Where wires enter or leave a robot joint they must be held still, so that the joint's turning twists them only inside its hollow shaft. Design the anchor for a bundle about 5.5 mm across that runs along the joint's axis; it is held by a 2.5 mm cable tie, and a 0.5 mm soft sleeve will cover whatever touches the wires. The anchor sits on a flat face square to that axis, with two M3 threads 19 and 26 mm from it on one radius, and must stay inside a 62 mm circle round the axis. Allow for a 20 N pull along the wires, in dry indoor air; 4,500 are needed a year.

The wires stand square to the mounting face, so the anchor is an L: a flat strip to the two screws and a tab beside the bundle. Laser cutting and one bend make it from 1.5 mm DC01 without a press tool. Zinc plating keeps rust off.

The tab's face stands 3.3 mm from the axis. With the 0.5 mm sleeve that leaves 2.8 mm, half the bundle. The tab is 9 mm high and 8 mm wide. Two notches, 3.6 mm long, narrow it to 5 mm, so the 2.5 mm tie cannot slide off over the head.

A 20 N pull bends the strip at the edge of the first screw head, about 16 mm from the middle of the bundle: 20 × 16.25 / 3.0 = 108 MPa, which mild steel bears. The bend's inside radius equals the sheet's thickness. The strip ends 30 mm from the axis with 3 mm corner rounds, inside the circle. Both holes are 3.4 mm.

The part in build123d (millimetres):

```python
"""Cable clamp."""

from functools import cache
from build123d import *

CLEAR = {2.5: 2.9, 3: 3.4, 4: 4.5, 5: 5.5, 6: 6.6}
SHEET = 1.5
TAB_WIDTH = 8
TAB_HEIGHT = 9
TAB_OFFSET = 3.3
TIE_HEIGHT = 5.5
TAB_SLEEVE = 0.5
TAB_NECK, TIE_NOTCH = 5, 3.6  # a 2.5 mm cable tie lies in two notches, under the head of the tab
CLAMP_HOLES = (19, 26)
CLAMP_LENGTH = 30


def beside(x, z):
    """A face that looks along +x; its own x points down, toward the strip."""
    return Plane(origin=(x, 0, z), x_dir=(0, 0, -1), z_dir=(1, 0, 0))


TAB_ROOT = TAB_OFFSET + 2 * SHEET  # where the bend of a tie tab begins


def tie_tab():
    """The notched tab that stands beside the cable, bent up at a radius of one thickness."""
    with BuildSketch(Plane.XZ) as side:
        with Locations((TAB_ROOT, 2 * SHEET)):
            Circle(2 * SHEET)
            Circle(SHEET, mode=Mode.SUBTRACT)
            Rectangle(2 * SHEET, 2 * SHEET, align=Align.MAX, mode=Mode.INTERSECT)
        with Locations((TAB_OFFSET, 2 * SHEET)):
            Rectangle(SHEET, TAB_HEIGHT - 2 * SHEET, align=Align.MIN)
    extrude(side.sketch, TAB_WIDTH / 2, both=True)
    extrude(beside(TAB_OFFSET, TAB_HEIGHT) * tie_notches(0), SHEET, mode=Mode.SUBTRACT)


def tie_notches(tab_end):
    """The two notches of a tab that lies flat and ends at this x."""
    with BuildSketch() as notches:
        with Locations((tab_end + TAB_HEIGHT - TIE_HEIGHT, 0)):
            with GridLocations(0, TAB_NECK + TAB_WIDTH, 1, 2):
                RectangleRounded(TIE_NOTCH, TAB_WIDTH, TAB_SLEEVE)
    return notches.sketch


def clamp_outline(tab_end=TAB_ROOT):
    with BuildSketch() as outline:
        with Locations((tab_end, 0)):
            Rectangle(CLAMP_LENGTH - tab_end, TAB_WIDTH, align=(Align.MIN, Align.CENTER))
        fillet(outline.vertices().group_by(Axis.X)[-1], 3)
        with Locations(*[(x, 0) for x in CLAMP_HOLES]):
            Circle(CLEAR[3] / 2, mode=Mode.SUBTRACT)
    return outline.sketch


@cache
def make_cable_clamp():
    with BuildPart() as clamp:
        extrude(clamp_outline(), SHEET)
        tie_tab()
    return clamp.part


result = make_cable_clamp()
```
